Operators turn a wing knob to part a wire machine's feed rollers for threading. Behind the front plate, this crank turns with the knob and pushes a sprung arm through a roller. Depths run rearward from the plate's front.

- Plate bush: 8 mm bore, depth 0 to 12 mm. A 0.5 mm wave washer lies behind it.
- Knob: 8 mm bore, 8.6 mm deep; its back is 2.1 mm in front of the plate, and its M4 set screw 4.5 mm further forward. The screw stands 27° from the crank pin, to opposite sides on the left and right units.
- Crank pin: a separate 5 mm pin, 9.5 mm off the axis. Its roller, centred at depth 22.8 mm, takes up to 100 N.
- Turn: 126°, ended both ways by a fixed 4 mm pin, 11.5 mm off the axis. At each end it stands 117° from the crank pin.
- The arm begins at depth 20 mm; a wheel passes 20 mm from the axis.
- 500 left and 500 right a year.

One piece can serve both sides if everything that differs is cut twice. Only the set screw's angle differs, so the shaft has two flats, 27° either side of the crank pin and 3.6 mm from the axis.

The crank is turned from C45 in one piece, then milled and blackened. Its 7.96 mm shaft runs in the 8 mm bush. The disc, 32 mm across and 6 mm thick, begins at 12.6 mm, which leaves room for the wave washer, and ends 1.4 mm before the arm.

The crank pin is pressed into a 4.98 mm hole through the disc's full thickness. Opposite it, a curved slot 4.4 mm wide runs round the stop pin. Its end centres are 124° apart, and the slack at both ends makes up the 126°. The slot leaves a rim of 2.3 mm.

The roller's push bends the shaft most in the relief in front of the disc, 7.56 mm across: 100 N × 11.3 mm / 42 mm³ = 27 MPa.

CAD program (CadQuery, mm):

```python
"""Lift crank. z is the depth, rearward from the plate's front; the crank pin stands on +x."""

import math
import cadquery as cq

SIDES = (1, -1)  # right unit, left unit
LABEL_T = 0.5
KNOB_WASHER = 1.6
KNOB_Y = -LABEL_T - KNOB_WASHER
KNOB_STEM = 8
KNOB_FLAT = 3.6
WING_ANGLE = 27
LIFT_TURN = 126
CRANK_D, CRANK_T, CRANK_Y, LIFT_THROW, LIFT_STOP_R = 32, 6, 12.6, 9.5, 11.5
LIFT_ROLLER = (5, 9, 8)
LIFT_REST = LIFT_TURN - 180  # the crank pin ends level, past its dead centre
PIN_PRESS = 0.02
RELIEF, LEAD_IN, EDGE = (1.1, 0.2), 0.4, 0.5  # grooves at shoulders, chamfers at seats and on outer edges


def polar(r, angle, about=(0, 0)):
    return about[0] + r * math.cos(math.radians(angle)), about[1] + r * math.sin(math.radians(angle))


end = KNOB_Y - KNOB_STEM
slot_end = LIFT_TURN / 2 - math.degrees(0.2 / LIFT_STOP_R)
shaft_r, crank_r, top = 7.96 / 2, CRANK_D / 2, CRANK_Y + CRANK_T

crank = (
    cq.Workplane("XZ")
    .polyline([
        (0, end),
        (shaft_r - EDGE, end),
        (shaft_r, end + EDGE),
        (shaft_r, CRANK_Y - RELIEF[0]),
        (shaft_r - RELIEF[1], CRANK_Y - RELIEF[0]),
        (shaft_r - RELIEF[1], CRANK_Y),
        (crank_r - 0.3, CRANK_Y),
        (crank_r, CRANK_Y + 0.3),
        (crank_r, top - EDGE),
        (crank_r - EDGE, top),
        (0, top),
    ])
    .close()
    .revolve(360, (0, 0, 0), (0, 1, 0))
)

# the crank pin's seat, with a lead-in at the mouth
pin_d = LIFT_ROLLER[0] - PIN_PRESS
crank = crank.faces(">Z").workplane(origin=(LIFT_THROW, 0, top)).cskHole(pin_d, pin_d + 2 * LEAD_IN, 90)

# the stop pin runs in this
slot_r = 4.4 / 2
first, last = 180 - slot_end, 180 + slot_end
slot = (
    cq.Workplane("XY", origin=(0, 0, CRANK_Y))
    .moveTo(*polar(LIFT_STOP_R + slot_r, first))
    .threePointArc(polar(LIFT_STOP_R + slot_r, 180), polar(LIFT_STOP_R + slot_r, last))
    .threePointArc(polar(slot_r, last + 90, polar(LIFT_STOP_R, last)), polar(LIFT_STOP_R - slot_r, last))
    .threePointArc(polar(LIFT_STOP_R - slot_r, 180), polar(LIFT_STOP_R - slot_r, first))
    .threePointArc(polar(slot_r, first - 90, polar(LIFT_STOP_R, first)), polar(LIFT_STOP_R + slot_r, first))
    .close()
    .extrude(CRANK_T)
)
crank = crank.cut(slot)

for s in SIDES:  # a flat for the knob's set screw on either side of the machine
    flat = (
        cq.Workplane("XY", origin=(KNOB_FLAT, 0, end))
        .box(5 - KNOB_FLAT, 8, KNOB_Y - 1 - end, centered=(False, True, False))
        .rotate((0, 0, 0), (0, 0, 1), s * (LIFT_REST + WING_ANGLE))
    )
    crank = crank.cut(flat)

result = crank
```
